A small brass shutter, 1.5 mm thick, covers the keyhole under a ship's chronometer, and the user pushes it aside by this piece, with up to 10 N sideways. It is fixed for good in a 2.5 mm hole in the shutter, whose upper face slides on the housing, so nothing may stand above it; the leg of a 0.5 mm wire spring must bear on the piece with its centre 2.2 mm below that upper face, and must not slip off. The yearly number is 250.

One turned piece can be both thumb grip and spring peg. Its 2.52 mm end presses into the 2.5 mm hole and is 1.4 mm long, 0.1 mm less than the shutter is thick. An end exactly as long as the shutter is thick would leave nothing for tolerance: with the end and the sheet each held to ±0.05 mm, it could stand up to 0.1 mm above the sliding face. The shorter end is flush at worst, and otherwise up to 0.2 mm below. A 3 mm neck follows, 2 mm long; its small shoulder sets the depth of pressing, and the spring's leg lies on it. The 5.5 mm head below keeps the wire from slipping off, and gives the thumb 3 mm to push on.

A push of 10 N at the middle of the head acts 3.5 mm from the shutter, and bends the pressed end to about 22 MPa, so free-cutting brass will do. It is turned from both ends, with 0.3 mm chamfers that lead it into the hole and take the edge off the head.

CAD program (CadQuery, mm):

```python
"""Shutter stud. A thumb piece; the spring's long leg bears on its neck."""

import cadquery as cq

SHUTTER_T = 1.5
END_SUNK = 0.1  # the pressed end stops short of the shutter's upper face, which is z = 0
SHUTTER_POST_L = 6.5
STUD_NECK = 3

# Stepped, with a lead-in on each end
result = (
    cq.Workplane("XY", origin=(0, 0, -END_SUNK))
    .circle(2.52 / 2)
    .extrude(END_SUNK - SHUTTER_T)
    .faces("<Z")
    .workplane()
    .circle(STUD_NECK / 2)
    .extrude(2)
    .faces("<Z")
    .workplane()
    .circle(5.5 / 2)
    .extrude(SHUTTER_POST_L - SHUTTER_T - 2)
    .faces("<Z or >Z")
    .edges()
    .chamfer(0.3)
)
```
